This shaft takes the tilt drive from a robot's elbow to its wrist, with another shaft turning inside it. Positions are from its wrist end.

- 0 to 22 mm: a gear's internal splines, 28 teeth, module 0.8. The shaft must slide in them as the arm warms.
- 54 to 114 mm: a hatch in the forearm, the casting round the shaft. Through it a hand tool reaches the shaft's wrist end before that enters the gear.
- 495 to 502 mm: a lip seal for a 25 mm shaft. The wrist end passes through it at assembly.
- 724 to 731 mm: a ball bearing, 25 mm bore; then a 6 mm spacing ring.
- 737 to 754 mm: a gear wheel, 25 mm bore, 4 mm keyway.
- Inside, a 12 mm shaft runs in two needle bearings, 16 mm outside, at 52 to 66 and 693 to 707 mm.
- Another part begins at 760 mm.
- Peak torque 19.5 N m; speed 3,100 rpm; grease at both ends.
- Yearly need: 200.

Since another shaft runs inside, I start from seamless 42CrMo4 tube with a 15 mm bore, grind its outside to 25 mm, and turn only what the ends need. The length is 759 mm. The tube whirls at about 6,900 rpm, over twice its running speed, and twists 0.3° at peak torque.

The splines are 24 mm over their tips, so they pass the 25 mm seal. Behind them a 20 mm neck gives the hob 12 mm to run out, and a 20° cone then opens the lip gently. The seal's track is hardened and ground.

The bore is 15.99 mm at the needle bearings, for a press fit, and 17 mm outside them so that they slide in freely. This leaves 1.5 mm of wall at the neck, where 19.5 N m gives 26 MPa in shear.

A snap-ring groove locates the bearing at 724 mm. A 14 mm keyseat drives the wheel, and a circlip groove at 754 mm retains it.

The model, in FreeCAD:

```python
"""Middle shaft. A thin cap covers the splines while they go through the seal, and is taken off through the forearm's hatch."""

import math
import FreeCAD as App
import Part
from FreeCAD import Vector

X = Vector(1, 0, 0)
Z = Vector(0, 0, 1)
LEAD_IN = 0.5
GRIP = 0.01


def polar(radius, angle):
    return radius * math.cos(math.radians(angle)), radius * math.sin(math.radians(angle))


class SnapRing:
    """A narrow ring without lugs (type SW on a shaft, SB in a bore), which touches only one ring of a thin bearing."""

    def __init__(self, groove, thickness):
        self.groove = groove
        self.thickness = thickness

    def width(self):
        return self.thickness + 0.1


class Splines:
    """Involute splines; they have the full 20 degree teeth of a gear hob"""

    def __init__(self, teeth, module, length, neck, cone):
        self.teeth = teeth
        self.module = module
        self.length = length
        self.neck = neck
        self.cone = cone  # length of the 20 degree lead-in from the neck, for the lips that the shaft passes


FOREARM = 910
KEYS = {4: (4, 2.5, 1.8), 6: (6, 3.5, 2.8), 10: (8, 5, 3.3)}  # DIN 6885 by width: height, depth in the shaft, in the hub
SW_25 = SnapRing(24.2, 1.2)
MIDDLE_SPLINES, SPLINE_PLAY, HOB_RUN_OUT = Splines(28, 0.8, 22, 20, 7), 0.02, 12
REAR_FACE = -65
WHEEL_5_DEPTH = 28
WHEEL_4_DEPTH = 47
INNER_MITRE_END = 61
MIDDLE_D, MIDDLE_BORE, MIDDLE_FRONT = 25, 15, INNER_MITRE_END + 2
MIDDLE_JOURNAL = MIDDLE_D + GRIP
MIDDLE_BEARING_DEPTH, NEEDLE_D, NEEDLE_WIDTH, NEEDLE_DEPTH = 4, 16, 14, 66
REAR_FROM_WRIST = FOREARM + REAR_FACE
MIDDLE_LENGTH = REAR_FROM_WRIST - WHEEL_5_DEPTH + 5 - MIDDLE_FRONT


def keyseat(d, width, middle, length):
    """The round-ended slot that a key's seat takes away, on the +X side of the shaft."""
    x, r = d / 2 - KEYS[width][1], width / 2
    low, high = middle - (length - width) / 2, middle + (length - width) / 2
    slot = Part.Wire([
        Part.LineSegment(Vector(x, r, low), Vector(x, r, high)).toShape(),
        Part.Arc(Vector(x, r, high), Vector(x, 0, high + r), Vector(x, -r, high)).toShape(),
        Part.LineSegment(Vector(x, -r, high), Vector(x, -r, low)).toShape(),
        Part.Arc(Vector(x, -r, low), Vector(x, 0, low - r), Vector(x, r, low)).toShape(),
    ])
    return Part.Face(slot).extrude(X * 6)


def turned(profile):
    """Revolves corners (radius, height) about Z."""
    points = [Vector(r, 0, z) for r, z in profile]
    return Part.Face(Part.makePolygon(points + points[:1])).revolve(Vector(0, 0, 0), Z, 360)


def half_tooth(teeth, radius, module, backlash):
    """Half the angle of a 20 degree involute tooth at that radius, in degrees."""
    pitch, pressure = module * teeth / 2, math.radians(20)
    roll = math.acos(min(pitch * math.cos(pressure) / radius, 1))
    return math.degrees(math.pi / (2 * teeth) - backlash / (2 * pitch) + math.tan(pressure) - pressure - math.tan(roll) + roll)


def tip_radius(teeth, module):
    return module * (teeth / 2 + 1)


def hob(teeth, low, high, module, backlash):
    """The tooth gaps to cut into a blank; a tooth stands on +X."""
    pitch = module * teeth / 2
    root, tip = pitch - 1.25 * module, pitch + 1.2 * module
    start = max(root, pitch * math.cos(math.radians(20)))
    radii = (root, start, (2 * start + pitch) / 3, pitch, (pitch + tip) / 2, tip)
    flanks = [[Vector(*polar(r, side * (180 / teeth - half_tooth(teeth, r, module, backlash))), low - 0.1) for r in radii]
              for side in (-1, 1)]
    edges = []
    for flank in flanks:
        edges.append(Part.Arc(*flank[1:4]).toShape())
        edges.append(Part.Arc(*flank[3:]).toShape())
        if start > root:
            edges.append(Part.LineSegment(*flank[:2]).toShape())
    edges.append(Part.LineSegment(flanks[0][0], flanks[1][0]).toShape())
    edges.append(Part.LineSegment(flanks[0][-1], flanks[1][-1]).toShape())
    gap = Part.Face(Part.Wire(Part.sortEdges(edges)[0])).extrude(Z * (high - low + 0.2))
    return [gap.rotated(Vector(0, 0, 0), Z, (k + 0.5) * 360 / teeth) for k in range(teeth)]


def stepped(outside, inside):
    """A turned profile from (diameter, end) steps that start at 0, chamfered at both ends."""
    def run(steps, sign):
        points, z = [], 0
        for d, end in steps:
            points, z = points + [(d / 2, z), (d / 2, end)], end
        (r0, z0), (r1, z1) = points[0], points[-1]
        return [(r0 - sign * LEAD_IN, z0), (r0, z0 + LEAD_IN), *points[1:-1], (r1, z1 - LEAD_IN), (r1 - sign * LEAD_IN, z1)]
    return run(outside, 1) + run(inside, -1)[::-1]


def splined(s):
    return [(2 * tip_radius(s.teeth, s.module), s.length), (s.neck, s.length + HOB_RUN_OUT)]


def led_in(s, profile):
    """The step behind the neck of the splines becomes a cone."""
    return [(r, z + s.cone * (z == s.length + HOB_RUN_OUT and 2 * r > s.neck)) for r, z in profile]


MIDDLE_SHOULDER = REAR_FROM_WRIST - WHEEL_4_DEPTH - MIDDLE_BEARING_DEPTH - 7 - MIDDLE_FRONT
MIDDLE_PROFILE = stepped([*splined(MIDDLE_SPLINES), (MIDDLE_JOURNAL, MIDDLE_SHOULDER - SW_25.width()), (SW_25.groove, MIDDLE_SHOULDER),
                          (MIDDLE_JOURNAL, MIDDLE_LENGTH - 5), (23.9, MIDDLE_LENGTH - 3.7), (MIDDLE_JOURNAL, MIDDLE_LENGTH)],  # DIN 471 groove
                         [(NEEDLE_D + 1, NEEDLE_DEPTH - NEEDLE_WIDTH), (NEEDLE_D - GRIP, NEEDLE_DEPTH), (MIDDLE_BORE, MIDDLE_LENGTH - NEEDLE_DEPTH),
                          (NEEDLE_D - GRIP, MIDDLE_LENGTH - NEEDLE_DEPTH + NEEDLE_WIDTH), (NEEDLE_D + 1, MIDDLE_LENGTH)])
MIDDLE_PROFILE = led_in(MIDDLE_SPLINES, MIDDLE_PROFILE)
s = MIDDLE_SPLINES

part = turned(MIDDLE_PROFILE)
part = part.cut(keyseat(MIDDLE_D, 4, MIDDLE_LENGTH - 14, 14))
part = part.cut(hob(s.teeth, 0, s.length, s.module, SPLINE_PLAY))

result = part.removeSplitter()
Part.show(result)
```
